This is the roof of a drone's upper battery box. Count on this roof alone to carry the box and all that hangs below it. It also holds the upper ends of two camera struts. The datum is the aircraft's centre, with y toward the tail.

- The box spans x = ±85 and y = -103 to 93. Its 10 mm square corner posts take M3 screws at (±80, 88) and (±80, -98).
- Four M4 hangers come down from the body at (±42.8, ±76).
- The struts take M3 screws at (±62, -209). Their feet are 14 mm long and 6 mm wide.
- Two strips for the pack, 10 mm wide, are bonded underneath at x = ±53.

In a hard landing a front hanger carries up to 180 N, and each strut pulls forward with up to 55 N and down with up to 30 N. The pack gets warm and should lose heat upward. Quantity: 200 a year.

Posts, hangers and struts all meet this part at one level, so a single flat sheet can join them. It is laser-cut from 7075 aluminium, 2.5 mm thick.

The plate covers the box at 170 x 196 mm. A window of 66 x 140 mm lets heat out and saves mass; it leaves 52 mm of plate on each side, enough for the strips and the hanger holes. The box's load bends the plate most between a hanger and its front post, 43 mm apart: 180 N x 43 mm over a strip of 47.5 x 2.5 mm, net of the hole, gives about 160 MPa.

Two prongs run forward to the struts. They taper from 17 mm at the box to 12 mm at the tip and end 7 mm beyond the screw, flush with the strut's foot. The struts' forward pull is slight: 55 N over 21 mm² at the hole is under 3 MPa. Their downward pull bends the prongs: 30 N x 106 mm over a root of 17 x 2.5 mm gives at most 180 MPa, well within what 7075 stands.

CAD program (build123d, mm):

```python
"""Top deck."""

from build123d import *

CLEAR = {2.2: 2.5, 3: 3.4, 4: 4.5, 5: 5.5}
CLAMP_RS = (84, 120)
CLAMP_SCREW_Y = 23.5
BOX_W = 170
BOX_Y = (-103, 93)
BOX_PLATE_T = 2.5
POST = 10
POST_R = 4
BOX_WINDOW = (66, 140, 12)
STRUT_X = 62
STRUT_YS = (-209, -267)
STRUT_FOOT = (14, 8)
PRONG_W = 12
PRONG_ROOT_W = 21
BOX_MID = sum(BOX_Y) / 2
BOX_L = BOX_Y[1] - BOX_Y[0]
CUT = Mode.SUBTRACT


def grid(x, y, centre=(0, 0)):
    return [(centre[0] + i * x / 2, centre[1] + j * y / 2) for i in (-1, 1) for j in (-1, 1)]


def on_diagonals(r, offset):
    """The points at a distance along the four diagonals, on both sides of each."""
    return [tuple(Vector(r, side * offset).rotate(Axis.Z, 45 + 90 * k))[:2] for k in range(4) for side in (-1, 1)]


INNER_SCREWS, OUTER_SCREWS = (on_diagonals(r, CLAMP_SCREW_Y) for r in CLAMP_RS)
HANGERS = [(x, y) for x, y in INNER_SCREWS if abs(y) > abs(x)]
POSTS = grid(BOX_W - POST, BOX_L - POST, (0, BOX_MID))


def box_plate_outline(m3=(), m4=(), window=True):
    with BuildSketch() as plate:
        with Locations((0, BOX_MID)):
            RectangleRounded(BOX_W, BOX_L, POST_R)
            if window:  # saves mass and lets the pack's heat out
                RectangleRounded(*BOX_WINDOW, mode=CUT)
        with Locations(*POSTS, *m3):
            Circle(CLEAR[3] / 2, mode=CUT)
        if m4:
            with Locations(*m4):
                Circle(CLEAR[4] / 2, mode=CUT)
    return plate.sketch


def top_deck_outline():
    """The upper box's roof, with two prongs for the gimbal struts."""
    tip, root = STRUT_YS[0] - STRUT_FOOT[0] / 2, BOX_W / 2 - POST_R
    with BuildSketch() as deck:
        add(box_plate_outline(m4=HANGERS))
        for side in (1, -1):
            corners = [(root, BOX_Y[0]), (root - PRONG_ROOT_W + 4, BOX_Y[0]), (STRUT_X - PRONG_W / 2, tip), (STRUT_X + PRONG_W / 2, tip)]
            Polygon(*[(side * x, y) for x, y in corners[::side]], align=None)
        fillet(deck.vertices().group_by(Axis.Y)[0], 3)
        with Locations((STRUT_X, STRUT_YS[0]), (-STRUT_X, STRUT_YS[0])):
            Circle(CLEAR[3] / 2, mode=CUT)
    return deck.sketch


sketch = top_deck_outline()
thickness = BOX_PLATE_T

with BuildPart() as plate:
    extrude(sketch, amount=thickness)

result = plate.part
```
